- Datum: x = 0 on a tower's side wall, y = 0 at its rear, bench z = 0; mm.
- The part covers a low bay beside the tower, in which a plate stage runs out and back. It must come off for service.
- Stage: moving parts reach x 141, y 427 and z 117. A fixed reader stands from x 138 and from y 296 to 336; with its screws it reaches x 165, z 116.
- Inner edge: the tower's wall has a ledge, top at z 121.5, from y 128 to 425, reaching x 10.5.
- Base plate: z 20 to 28, edges at x 167, y 124 and y 429. Two blocks on it have outer faces at x 167.5, tapped M3 at y 175 and 378, z 36.
- Air must pass through the top. A felt pad, 116 × 84 × 1, is glued below, centred at x 75, y 316.
- Load: a hand leaning with 50 N.
- Visible, wiped with laboratory cleaners. 300 a year.

At 300 a year a mould for a cover this large doesn't pay, so it is 1.5 mm 5052 sheet, laser-cut, folded down on three sides and powder-coated. The fourth side is open to the tower; there the top simply rests on the ledge. Two M3 screws low on the long wall hold it, so it slides off sideways.

Outside it measures 169 × 309 mm, and its top is at z 123. The walls end at z 22 and hide most of the base's edge. The end walls run past the long wall's edges with 0.2 mm between them, so no corner needs welding.

Air passes 96 holes of 6 mm at 9 mm pitch, 2,700 mm² in all, within the felt's outline. The top has no opening outside the felt: the reader stands only 5 mm beyond the felt's edge, and dust and cleaner would fall on it.

Under 50 N a solid top would sink about 1 mm, and the holes may double that. The stage passes 3.5 mm below the felt, so this needs a test.

The model, in build123d:

```python
"""Side housing. Its top lies on z = 0, and x = 0 is the tower's middle, 160 mm inside its side wall."""

from build123d import *

UP = (0, 0, 1)
DOWN = (0, 0, -1)
FORE = (0, 1, 0)
RIGHT = (1, 0, 0)
HANGING = (Align.CENTER, Align.CENTER, Align.MAX)


def at(x, y, z, way=UP):
    """A place whose z axis points the given way: out of a hole, or toward a screw's head."""
    return Plane((x, y, z), z_dir=way).location


CLEAR = {2.5: 2.9, 3: 3.4, 4: 4.5, 5: 5.5}
SKIN = 1.5  # covers: thickness and inside bend radius
BEND = 2 * SKIN
HALF = 160  # half the tower's width
HEM_Z = 22  # lower edge of all covers
CORNER_GAP = 0.2
WING_X, WING_Y, WING_Z = 329, (122, 431), 123  # the side housing
FIELD, FIELD_PITCH, FIELD_HOLE = (235, 316), 9, 6  # the air holes, all above the felt
WING_SCREW_Y, WING_SCREW_Z = (175, 378), 36


def drill(places, d, depth):
    with Locations(*places):
        Cylinder(d / 2, depth, align=HANGING, mode=Mode.SUBTRACT)


def outline(points, radius=0, plane=Plane.XY):
    """A sketch through the points; a third number is that corner's own radius."""
    with BuildSketch() as sketch:
        Polygon(*[p[:2] for p in points], align=None)
        for x, y, *own in points:
            if r := own[0] if own else radius:
                fillet(sketch.vertices().sort_by_distance((x, y, 0))[0], r)
    face = sketch.sketch.face()
    return plane * (face if face.normal_at().Z > 0 else -face)


def box(x0, x1, y0, y1, radius=0, plane=Plane.XY):
    return outline([(x0, y0), (x1, y0), (x1, y1), (x0, y1)], radius, plane)


def past(edge, angle, t=SKIN, r=None):
    """The plane of a flange, after the bend that begins on edge's x axis, runs on along its y and turns toward its z."""
    r = r or t
    centre = t + r if angle > 0 else -r
    return Plane(edge.location * Pos(0, 0, centre) * Rot(angle, 0, 0) * Pos(0, 0, -centre))


def fold(edge, angle, shape, t=SKIN, r=None):
    """A bend and its flange. The flange's outline counts from the bend's end, and its first two corners lie there."""
    r = r or t
    axis = Axis(edge.from_local_coords((0, 0, t + r if angle > 0 else -r)), edge.x_dir * (1 if angle > 0 else -1))
    with BuildPart() as flange:
        revolve(edge.location * box(shape[0][0], shape[1][0], 0, t, plane=Plane.XZ), axis, abs(angle))
        extrude(outline(shape, plane=past(edge, angle, t, r)), t)
    return flange.part


x1, y0, y1, cut, deep = WING_X - BEND, WING_Y[0] + BEND, WING_Y[1] - BEND, SKIN, WING_Z - HEM_Z - BEND
x0 = HALF + SKIN + CORNER_GAP  # clear of the ledge's bend
end = fold(Plane((0, y0, 0), RIGHT, DOWN), 90, [(x0, 0), (x1 - cut, 0), (WING_X, BEND + cut), (WING_X, deep), (HALF, deep), (HALF, BEND)])
a, b = WING_Y[0] + SKIN + CORNER_GAP, WING_Y[1] - SKIN - CORNER_GAP
with BuildPart() as housing:
    with BuildSketch():
        add(outline([(x0, y0), (x1 - cut, y0), (x1, y0 + cut), (x1, y1 - cut), (x1 - cut, y1), (x0, y1)]))
        with Locations(FIELD):
            with GridLocations(FIELD_PITCH, FIELD_PITCH, 12, 8):
                Circle(FIELD_HOLE / 2, mode=Mode.SUBTRACT)
    extrude(amount=-SKIN)
    add([end, end.mirror(Plane((0, sum(WING_Y) / 2, 0), z_dir=FORE))])
    add(fold(Plane((x1, 0, 0), FORE, DOWN), 90, [(y0 + cut, 0), (y1 - cut, 0), (b, 3), (b, deep), (a, deep), (a, 3)]))
    drill([at(WING_X, y, WING_SCREW_Z - WING_Z, RIGHT) for y in WING_SCREW_Y], CLEAR[3], SKIN)

result = housing.part
```
